Keep dust out of, and grease inside, the top of a vertical bearing hub at the end of a lifting arm. The hub is 105 mm outside and open to 80.5 mm at its top face, the datum, with four M5 threads 11 mm deep on a 92.5 mm circle at 45° to the arm. The highest thing inside, a turning bolt head, stays 4.6 mm below that face. The cover carries no load beyond a knock, comes off only when the bearing nut is adjusted, and works indoors. One goes on each machine, 40 a year.

Nothing inside rises above the hub's face, so the cover can be a flat disc with no dish or spacer. It is laser-cut from 4 mm S235, tumbled and painted, and needs no tooling.

At 4 mm it lies flat between four screws and shrugs off a knock. M5x12 screws then reach 8 mm into the 11 mm threads. The holes are 5.5 mm on the 92.5 mm circle. The disc has no centre hole, so there is no gap to seal. Its diameter is 107 mm, 1 mm past the hub all round.

The part in build123d (millimetres):

```python
"""Swivel cap."""

from math import cos, radians, sin
from build123d import *

CLEAR = {4: 4.5, 5: 5.5, 6: 6.6, 8: 9, 10: 11, 12: 13.5, 16: 17.5, 20: 22}
SWIVEL_HUB_D = 105
SWIVEL_CAP_PCD = 92.5
HUB_CAP_T = 4


def polar(radius, angle):
    return radius * cos(radians(angle)), radius * sin(radians(angle))


def circle_of(diameter, count, start=0):
    return [polar(diameter / 2, start + 360 * k / count) for k in range(count)]


SWIVEL_CAP_SCREWS = circle_of(SWIVEL_CAP_PCD, 4, 45)
diameter = SWIVEL_HUB_D + 2
thickness = HUB_CAP_T
bore = 0
holes = SWIVEL_CAP_SCREWS
hole = CLEAR[5]

with BuildPart() as plate:
    with BuildSketch():
        Circle(diameter / 2)
        if bore:
            Circle(bore / 2, mode=Mode.SUBTRACT)
        if holes:
            with Locations(*holes):
                Circle(hole / 2, mode=Mode.SUBTRACT)
    extrude(amount=thickness)

result = plate.part
```
